Four small pumps hang in a row under the floor of a spraying drone and need one common support. Measure from the floor's underside and the centre line. The pumps sit at 35.5 and 106.5 mm on either side. Each has two M4 threaded holes, 110 and 138 mm down, and stands on 3 mm spacers that all end in one upright plane. The floor has 4.5 mm holes at 60 and 118 mm on either side, 17 mm behind that plane. A flow meter's inlet arm, 22 mm wide, passes through the plane on the centre line, 28 to 50 mm down; it needs 14 mm of free height to be hooked in. Each pump weighs 0.27 kg, with its weight 30 mm in front of the plane, and runs at 3,500 rpm. Leaks and washing water reach it. 20,000 a year.

All the pumps share one plane and the floor is square to it, so an angle of sheet metal does the job. I take 2 mm 5052-H32, which folds well and resists wet chemicals, and blank and pierce it in one stroke before folding the flange.

The web is 261 mm wide and 156 mm deep and ends 18 mm under the lowest screws. The flange reaches back 27 mm, with four holes to the floor.

A window of 30 × 54 mm on the centre line lets the meter's arm through with room to lift it in. Two of 70 × 50 mm beside it, and three of 22 × 62 mm between the pumps, take out weight. Across the upper windows 91 mm of sheet is left. At 2 g the pumps weigh 21 N, and 21 × 31/61 = 11 MPa there. Shaken fore and aft it is more: the pumps' weight lies about level with the lower screws, 117 mm under the top of the side windows, and 21 × 117/61 = 40 MPa. 5052-H32 bears some 115 MPa in long fatigue, so 2 g is safe either way. But the web is soft fore and aft: 3 × 70,000 × 61/138³ = 4.9 N/mm, on which 1.08 kg swings at about 11 Hz, or 640 rpm. The pumps run far above that but pass it at every start, so the first brackets get a slow run-up to 3,500 rpm, to see that no shaking builds up on the way.

CAD program (OpenSCAD, mm):

```openscad
// Pump bracket. z = 540 is the floor's underside and x = 0 the centre line; the spacers end in the plane y = -172, with the pumps toward -y.

$fn = 96;
eps = 0.01;

FRONT_FLOOR = 540;
PUMP_X = [-106.5, -35.5, 35.5, 106.5];
PUMP_FOOT = 363;
PUMP_SCREW_Z = [402, 430];
BRACKET_Y = -172;
BRACKET_T = 2;
BRACKET_SCREWS = [for (x = [-118, -60, 60, 118]) [x, -155]];

back = BRACKET_Y + BRACKET_T;

// Points on an arc about c, from angle a to angle b.
function arc(c, r, a, b, steps = 24) =
    [for (i = [0 : steps]) let (t = a + (b - a) * i / steps) c + r * [cos(t), sin(t)]];

// Stands an XY profile up in x and z at that y; it extrudes toward -y.
module upright(y) {
    translate([0, y, 0]) rotate([90, 0, 0]) children();
}

module oblong(w, h, radius, at = [0, 0]) {
    translate(at) offset(r = radius) square([w - 2 * radius, h - 2 * radius], center = true);
}

// The pump bracket's web in x and z: one panel behind all four pumps.
module bracket_outline(top) {
    foot = PUMP_FOOT + 21;
    side = PUMP_X[3] + 24;
    radius = 4;
    hull() {
        for (i = [-1, 1]) translate([i * (side - radius), foot + radius]) circle(radius);
        translate([-side, foot + radius]) square([2 * side, top - foot - radius]);
    }
}

module bracket_windows() {
    for (i = [0 : 2]) oblong(22, 62, 4, [(PUMP_X[i] + PUMP_X[i + 1]) / 2, 422]);
    oblong(30, 54, 6, [0, 502]);
    for (x = [-76, 76]) oblong(70, 50, 8, [x, 494]);
}

// The bent sheet in y and z: web, bend and flange under the floor.
module bracket_profile() {
    bend = [back + BRACKET_T, FRONT_FLOOR - 2 * BRACKET_T];
    polygon(concat(
        [[BRACKET_Y, PUMP_FOOT]],
        arc(bend, 2 * BRACKET_T, 180, 90),
        [[BRACKET_Y + 27, FRONT_FLOOR], [BRACKET_Y + 27, FRONT_FLOOR - BRACKET_T]],
        arc(bend, BRACKET_T, 90, 180),
        [[back, PUMP_FOOT]]
    ));
}

module bracket() {
    difference() {
        intersection() {
            rotate([90, 0, 90]) linear_extrude(300, center = true) bracket_profile();
            upright(BRACKET_Y) linear_extrude(80, center = true) bracket_outline(FRONT_FLOOR + 1);
        }
        upright(BRACKET_Y) linear_extrude(6, center = true) bracket_windows();
        upright(BRACKET_Y)
            for (x = PUMP_X, z = PUMP_SCREW_Z)
                translate([x, z, 0]) cylinder(h = 6, r = 2.25, center = true);
        for (p = BRACKET_SCREWS)
            translate([p[0], p[1], FRONT_FLOOR - 3]) cylinder(h = 3 + eps, d = 4.5);
    }
}

bracket();
```
